Top stage of a telescopic tow handle, two legs per machine, so 12,000 a year. Datum: the tube's lower end, on its axis; x points to the other leg.

It slides 268 mm in a tube of 20.6 x 14.6 mm inside, through a guide lip with a 19.3 x 13.3 mm opening. Fully drawn, it must stop against that lip's underside at z 55.

At the bottom sits a plastic block with an 8 mm spring-loaded pin that comes out toward +x at z 6. The block is held by a 3 mm cross pin, a slotted spring pin, along y, at x −4.8, z 13. At the top a grip is clamped on by an M3 screw along y, at x −4, z 337. A 6 mm push rod runs inside at x 1.6.

Each leg takes 220 N when the machine is lifted with a jerk. Rain, grit and sweaty hands are normal.

The guide lip settles the section: 19 x 13 mm outside leaves 0.15 mm a side to slide. A 1 mm wall leaves 17 x 11 mm inside for the push rod. The constant section makes it a case for extruded 6063-T6, sawn to 349 mm, drilled in a jig and black anodised. Paint won't do here: at about 0.06 mm a side it would leave only 0.09 mm in the lip, and grit would scrape it off. Anodising 0.015 mm thick adds less than 0.01 mm a side.

For the upper stop I drill a 4 mm hole in each broad face at z 52. Drive rivets with 6 mm heads then meet the lip at exactly z 55. When the machine is lifted, each rivet takes 110 N, which is 27 MPa on the wall of its hole.

The pin's hole is 8.3 mm, so the pin moves freely. It is in one side only. The cross pin's holes are 3 mm and grip the pin, which holds the block; the grip's screw gets 3.4 mm. The tube ends 12 mm above that screw, which leaves sound metal round the hole.

CAD program (CadQuery, mm):

```python
"""Inner tube."""

import cadquery as cq

TUBE_X = 69
MIDDLE_TUBE, INNER_TUBE = (23, 17, 1.2, 2.5, 384, 729), (19, 13, 1, 2, 674, 1023)
GRIP_Z = 1001
GRIP_SCREW = (73, 10)
PIN_D = 8
PIN_WAIST = (2.6, 9.6)
PIN_RISE = 6
WEDGE_GAP = 1
DOWEL_D = 3
DOWEL_Z = 13
STUD_D = 4


def inside(tube):
    return tube[0] - 2 * tube[2], tube[1] - 2 * tube[2]


def pin_shoulder(host):
    return inside(host)[0] / 2 - 0.1


def wedge_x(host):
    """x of the cone-ended rod that draws back the pin which locks in that tube."""
    return pin_shoulder(host) - PIN_WAIST[1] + WEDGE_GAP


def dowel_x(host):
    return wedge_x(host) - 6.4


def rounded_bar(width, depth, radius, length):
    return cq.Workplane("XY").rect(width, depth).extrude(length).edges("|Z").fillet(radius)


tube = INNER_TUBE
length = tube[5] - tube[4]

leg = rounded_bar(tube[0], tube[1], tube[3], length).cut(
    rounded_bar(*inside(tube), tube[3] - tube[2], length)
)

own_pin = cq.Workplane("YZ").center(0, PIN_RISE).circle((PIN_D + 0.3) / 2).extrude(tube[0])
leg = leg.cut(own_pin)

# holes through both broad faces: x, z from the tube's foot, diameter
for x, z, d in [
    (dowel_x(MIDDLE_TUBE), DOWEL_Z, DOWEL_D),
    (0, MIDDLE_TUBE[5] - 3 - tube[4], STUD_D),
    (TUBE_X - GRIP_SCREW[0], GRIP_Z + GRIP_SCREW[1] - tube[4], 3.4),
]:
    leg = leg.cut(cq.Workplane("XZ").center(x, z).circle(d / 2).extrude(tube[1], both=True))

result = leg
```
